- Joins the two halves of a small sensor mast, end to end. Pupils plug it together and pull it apart with their hands.
- Both halves are ABS bars, about 12 x 4.2 mm, with two sockets in the end. Each socket is 2.3 mm across the bar, 2.0 mm through its thickness and 6 mm deep, and narrows by 0.6 degrees a side. The sockets' centres are 3.6 mm each side of the bar's middle.
- A knock of 5 N may hit the mast 40 mm above the lower half's end, across the bar's thickness.
- The joint must not fall apart when the robot is turned over.
- 3,000 a year.

The sockets call for two prongs each way, on a 2 mm collar that stops them. The knock decides the material. It puts 5 x 40 = 200 N mm on two prongs of 2.2 x 1.9 mm, whose section moduli add up to 2.65 mm³: 75 MPa at the root. ABS breaks at about 40, so the joiner is moulded in nylon with 30 % glass.

A prong that fitted tightly all round would go from loose to immovable within the moulding's scatter. The prongs are therefore 0.1 mm smaller than the sockets and slide. Only a barb on each side grips, 0.6 mm wide and biting 0.1 mm into the ABS, with a ramp toward the tip.

The prongs are 5.5 mm long, so the collar seats before they touch bottom. Both ends are alike, so it can't be fitted wrongly.

CAD program (FreeCAD, mm):

```python
"""Straight joiner. A collar with two prongs each way, which plug into the ends of the mast's two halves."""

import math
import FreeCAD as App
import Part
from FreeCAD import Vector

Z = Vector(0, 0, 1)
SEAT_DRAFT = 0.6
LEAD_IN = 0.3
JOINER_W = 12
JOINER_T = 4.2
PRONG_W, PRONG_T, PRONG_L, PRONG_Y, PRONG_PLAY, COLLAR_T = 2.3, 2, 5.5, 3.6, 0.1, 2
BARB_AT, BARB_L, BARB_W, BARB_BITE = 3, 1.2, 0.6, 0.1  # the prongs slide in their sockets and only the barbs grip, so a thumb plugs them in


def prong_section(x, y, play=0):
    w, t = (PRONG_W - play) / 2, (PRONG_T - play) / 2
    return Part.makePolygon([
        Vector(x, y - w, -t),
        Vector(x, y + w, -t),
        Vector(x, y + w, t),
        Vector(x, y - w, t),
        Vector(x, y - w, -t),
    ])


def both_ways(shapes):
    return shapes + [s.rotated(Vector(0, 0, 0), Z, 180) for s in shapes]


width = JOINER_W - 0.4
collar = Part.makeBox(COLLAR_T, width, JOINER_T, Vector(-COLLAR_T / 2, -width / 2, -JOINER_T / 2))

end = COLLAR_T / 2 + PRONG_L
narrowing = 2 * PRONG_L * math.tan(math.radians(SEAT_DRAFT))
prongs = []
for y in (-PRONG_Y, PRONG_Y):
    root = prong_section(COLLAR_T / 2, y, PRONG_PLAY)
    tip = prong_section(end, y, PRONG_PLAY + narrowing)
    prongs.append(Part.makeLoft([root, tip], True, True))
joiner = collar.multiFuse(both_ways(prongs)).removeSplitter()

ends = [e for e in joiner.Edges if abs(abs(e.CenterOfMass.x) - end) < 1e-4]
joiner = joiner.makeChamfer(LEAD_IN, ends)

# barbs, which bite into both side walls of each socket
crest, x = PRONG_W / 2 - BARB_AT * math.tan(math.radians(SEAT_DRAFT)) + BARB_BITE, COLLAR_T / 2 + BARB_AT
barbs = []
for y in (-PRONG_Y, PRONG_Y):
    outline = Part.makePolygon([
        Vector(x, y - crest, -BARB_W / 2),
        Vector(x + BARB_L, y + 0.2 - crest, -BARB_W / 2),
        Vector(x + BARB_L, y + crest - 0.2, -BARB_W / 2),
        Vector(x, y + crest, -BARB_W / 2),
        Vector(x, y - crest, -BARB_W / 2),
    ])
    barbs.append(Part.Face(outline).extrude(Z * BARB_W))

result = joiner.multiFuse(both_ways(barbs)).removeSplitter()
Part.show(result)
```
